- Pivot of a gripper jaw: it turns with a swinging arm in two fixed bearings.
- Datum: middle of the arm, which is aluminium, 15 mm thick, with a reamed 22 mm eye. The pin must not turn in it.
- Bearings: 20 mm flanged plain bushes in two brackets. The bush flanges face the arm, 45.2 mm from its middle on each side. The brackets' outer faces are at 62.7 mm.
- The pin goes in from one side, with the arm already in place and the brackets still off; these are slid over its ends afterwards. A loose sleeve will fill the space on one side of the arm; the other side is for the pin to settle.
- Worst load: 4.5 kN across the pin at the arm, about 45° of swing.
- Dusty air, no regular greasing. 1,600 a year.

The pin is turned from C45 and nickel plated, which gives the dry bushes a smooth, rustproof partner.

Its middle is 22.06 mm in diameter and presses into the arm's eye. A square edge, 0.06 mm larger than the eye, would shave the aluminium and weaken the grip, so the end that enters first has a lead-in 1.5 mm long at 10° to the axis, which starts at 21.5 mm and leaves 13 mm of full seat. The ends are 19.94 mm, so they pass through that eye freely and run in the bushes with a little play. On one side a 28 mm collar, 37.5 mm long, stops the arm and fills the space up to the bush flange with 0.2 mm to spare. With the loose sleeve on the other side, it keeps the arm central.

At 124 mm long, the pin ends just inside the brackets.

Bending is worst beside the arm, where the plain 19.94 mm end begins: 2,250 N × 46.5 mm / 778 mm³ = 134 MPa, which C45 carries without hardening. Each bush sees about 6.8 MPa.

CAD program (FreeCAD, mm):

```python
"""Jaw pin."""

import FreeCAD as App
import Part
from FreeCAD import Vector

JAW_GAP = 93.4
SWING_ARM_T = 15
JAW_PIN_D = 20
JAW_PIN_SEAT = 22
JAW_PIN_L = 124
JAW_SPACER_D = 28
PRESS_LEAD = (21.53, 1.5)  # the press seat's lead-in, 10 degrees to the axis: diameter where it starts, length
BUSH = (23, 30, 1.5, 16.5)  # bush: outside, flange, its thickness, length


def half_section(profile):
    """The face that a round piece is revolved from: points of radius and z."""
    points = [Vector(r, 0, z) for r, z in profile]
    return Part.Face(Part.makePolygon(points + points[:1]))


def stepped(*steps, start=0):
    """The outside of a shaft of (diameter, end) steps, chamfered at both ends."""
    points, z = [], start
    for d, end in steps:
        points += [(d / 2, z), (d / 2, end)]
        z = end
    (r0, z0), (r1, z1) = points[0], points[-1]
    return [(r0 - 1, z0), (r0, z0 + 1), *points[1:-1], (r1, z1 - 1), (r1 - 1, z1)]


def led_in(profile, d, z):
    """The press seat's end at z, which enters first, gets a slim cone that starts below the eye's size."""
    k, (start_d, length) = profile.index((d / 2, z)), PRESS_LEAD
    return [*profile[:k], (d / 2, z - length), (start_d / 2, z), *profile[k + 1:]]


JAW_SPACER_L = (JAW_GAP - SWING_ARM_T) / 2 - BUSH[2] - 0.2
JAW_PIN = [(0, -JAW_PIN_L / 2), *stepped((JAW_PIN_D - 0.06, -SWING_ARM_T / 2 - JAW_SPACER_L), (JAW_SPACER_D, -SWING_ARM_T / 2), (JAW_PIN_SEAT + 0.06, SWING_ARM_T / 2 - 0.5),
                                         (JAW_PIN_D - 0.06, JAW_PIN_L / 2), start=-JAW_PIN_L / 2), (0, JAW_PIN_L / 2)]
JAW_PIN = led_in(JAW_PIN, JAW_PIN_SEAT + 0.06, SWING_ARM_T / 2 - 0.5)


def turned(profile):
    return half_section(profile).revolve(Vector(0, 0, 0), Vector(0, 0, 1), 360)


def make_jaw_pin():
    return turned(JAW_PIN)


result = make_jaw_pin()
Part.show(result)
```
